Three tension springs in a circuit breaker's mechanism share one fixed anchor on the outside of a steel side plate. Design that anchor. Distances are from the plate's outer face.

- Plate: 4 mm thick, with an 8 mm hole. Nothing may project on its inner side.
- Opening spring: 2.2 mm wire, pulling in a plane 9.5 mm out. At full stretch it pulls 5.2 N/mm x 33 mm = 170 N.
- Two return springs: 0.5 mm wire, hooks 4 mm inside, in planes 30 and 33 mm out. Each pulls less than 5 N.
- All pull across the anchor's axis, and their directions change a little as the mechanism moves. The hooks must turn freely but not wander along.
- The anchor must stay tight for 10,000 operations.
- 4,000 a year.

All three springs pull across one axis, so a single turned peg can hold them, with a neck for each hook. Free-cutting steel suits it: the peg is turned, necked and parted off in one set-up, then zinc plated.

The load is modest. The opening spring bends the peg most at the plate's face: 170 N x 9.5 mm on an 8 mm round (50 mm³) gives 32 MPa.

The spigot is 8.03 mm in diameter for a press fit in the 8 mm hole, and 4 mm long, so it ends flush inside. An 11 mm collar stops it at the right depth, which puts the necks in the springs' planes.

The first neck is 2.5 mm wide for the 2.2 mm wire and 6.4 mm in diameter. Farther out the peg steps down to 4.5 mm. The small hooks measure only 4 mm inside, so their necks are 3.2 mm in diameter; in a thinner peg these need be only 0.65 mm deep. They are 1.1 mm wide.

CAD program (CadQuery, mm):

```python
"""Spring peg. Necks hold the hooks of the opening spring and of both return springs; z = 0 is the plate's inner face."""

import cadquery as cq

TIGHT = 0.03  # interference of pressed pins, studs and bushes
PLATE_IN = 40
PLATE_T = 4
RETURN_X = (-77, -74)
OPENING_SPRING_X = -53.5
PEG_NECKS = (6.4, 3.2)


def stepped(start, *steps, lead=0.4):
    """A shaft along z from (diameter, end) steps, with a lead-in at both ends."""
    shaft, z = cq.Workplane("XY"), start
    for diameter, end in steps:
        step = cq.Workplane("XY", origin=(0, 0, z)).circle(diameter / 2).extrude(end - z)
        shaft = shaft.add(step) if z == start else shaft.union(step)
        z = end
    return shaft.faces("<Z or >Z").edges().chamfer(lead)


def necks(d, wide, *middles):
    """Each holds a spring's hook."""
    return (
        cq.Workplane("XY")
        .pushPoints([(0, 0, z - wide / 2) for z in middles])
        .eachpoint(cq.Workplane("XY").circle(d).circle(d / 2).extrude(wide).val(), combine=False)
    )


near, *far = (-x - PLATE_IN for x in (OPENING_SPRING_X, *RETURN_X))
peg = (
    stepped(0, (8 + TIGHT, PLATE_T), (11, PLATE_T + 1.2), (8, min(far) - 4), (4.5, max(far) + 3))
    .cut(necks(PEG_NECKS[0], 2.5, near))
    .cut(necks(PEG_NECKS[1], 1.1, *far))
)

result = peg
```
